A lifter's square beam turns by 90°, from flat to upright. This piece turns with it, lets a fixed plunger lock it at both ends and stops it just beyond them.

Angles run from the rear, upward, about the beam's axis, with the beam flat.

- Beam: 60 mm square tube, up to 60.6 mm, with corners of at least R8. Its rear face turns upward.
- Plunger: 15.9 mm, at radius 76 mm and 160°. Its tip narrows to 13.9 mm over the last 5 mm and reaches 13 mm past the outer face of the beam's bearing flange.
- Stop: a fixed 20 mm pin at radius 76 mm and 46°.
- Bearings: their play lets the hanging beam sag 0.65 mm, while plunger and stop pin stay where they are.
- The piece also keeps a bearing flange of 106 mm diameter in place.
- A panel may come within 91 mm below the axis; stay 10 mm clear.
- The lock holds 550 N m.
- Outdoors, 150 a year.

All of this lies in one plane, so it is one laser-cut plate of 12.7 mm S355, welded to the beam. The lock holes are drilled in a jig that locates on the square.

The square is 60.8 mm and sits 0.4 mm low, so its top edge rests on a nominal beam and sets the angle. The hub, 108 mm across, covers the bearing flange.

The lock holes lie at 160° and 70°. At 76 mm, 550 N m become 7.2 kN. The plunger bears over 8 mm at full diameter: 7,240 / (15.9 x 8) = 57 MPa.

A curved slot, 22 mm wide, runs over the stop pin and ends 0.8° past flat and 0.3° past upright. On the flat stop the hole is 1.1 mm off without sag, but the narrow tip has 1.3 mm to spare and finds it; the sag brings the hole into line. On the upright stop the sag adds to the error: 0.4 + 0.65 x (cos 46° + cos 20°) = 1.5 mm. The upright hole is 17.5 mm instead of 16.5, so the tip has 1.8 mm to spare and enters, but the full diameter has only 0.8 mm. The plunger goes home once the beam eases back about 0.5° from its stop; until then it isn't locked.

The foot is cut off 73 mm below the axis, 18 mm clear of the panel.

The model, in CadQuery:

```python
"""Index plate. Two lock holes a quarter turn apart, and the slot whose ends meet the stop pin; the top of its square lies on the beam."""

from math import cos, radians, sin, sqrt, tan
import cadquery as cq

PLATE = 12.7
TILT = 90
OVERRUN = (0.8, 0.3)
BEAM = 60
BEAM_SQUARE = 60.8
BEAM_CORNER = 8
INDEX_R, INDEX_HUB_R, INDEX_ARC, INDEX_FOOT = 96, 54, (-70, 176), 73  # its foot stays 18 off the panel at its nearest
LOCK_R, LOCK_ANGLE, STOP_ANGLE = 76, 160, 46
LOCK_HOLES_D = (16.5, 17.5)
STOP_PIN_D = 20
STOP_SLOT = 22


def polar(r, angle):
    return r * cos(radians(angle)), r * sin(radians(angle))


def arc_slot(r, start, end, width, stop_d):
    """A curved slot whose ends meet a pin of stop_d at the two angles."""
    short = (width - stop_d) / 2 / radians(r)
    start, end = start + short, end - short
    middle = (start + end) / 2
    inner, outer = r - width / 2, r + width / 2

    def tip(angle, way):
        x, y = polar(r, angle)
        dx, dy = polar(width / 2, angle + way)
        return x + dx, y + dy

    return (
        cq.Workplane("XY")
        .moveTo(*polar(outer, start))
        .threePointArc(polar(outer, middle), polar(outer, end))
        .threePointArc(tip(end, 90), polar(inner, end))
        .threePointArc(polar(inner, middle), polar(inner, start))
        .threePointArc(tip(start, -90), polar(outer, start))
        .close()
        .extrude(PLATE)
    )


start, end = INDEX_ARC
plate = (
    cq.Workplane("XY")
    .moveTo(*polar(INDEX_HUB_R, start))
    .lineTo(-INDEX_FOOT / tan(radians(start)), -INDEX_FOOT)
    .lineTo(sqrt(INDEX_R**2 - INDEX_FOOT**2), -INDEX_FOOT)
    .threePointArc(polar(INDEX_R, (start + end) / 2), polar(INDEX_R, end))
    .lineTo(*polar(INDEX_HUB_R, end))
    .threePointArc(polar(INDEX_HUB_R, (start + end) / 2 + 180), polar(INDEX_HUB_R, start))
    .close()
    .extrude(PLATE)
    .edges("|Z")
    .fillet(8)
)

square = (
    cq.Workplane("XY")
    .center(0, (BEAM - BEAM_SQUARE) / 2)
    .rect(BEAM_SQUARE, BEAM_SQUARE)
    .extrude(PLATE)
    .edges("|Z")
    .fillet(BEAM_CORNER)
)
plate = plate.cut(square)
plate = plate.cut(arc_slot(LOCK_R, STOP_ANGLE - TILT - OVERRUN[1], STOP_ANGLE + OVERRUN[0], STOP_SLOT, STOP_PIN_D))

for angle, d in zip((0, TILT), LOCK_HOLES_D):
    plate = plate.cut(cq.Workplane("XY").moveTo(*polar(LOCK_R, LOCK_ANGLE - angle)).circle(d / 2).extrude(PLATE))

result = plate
```
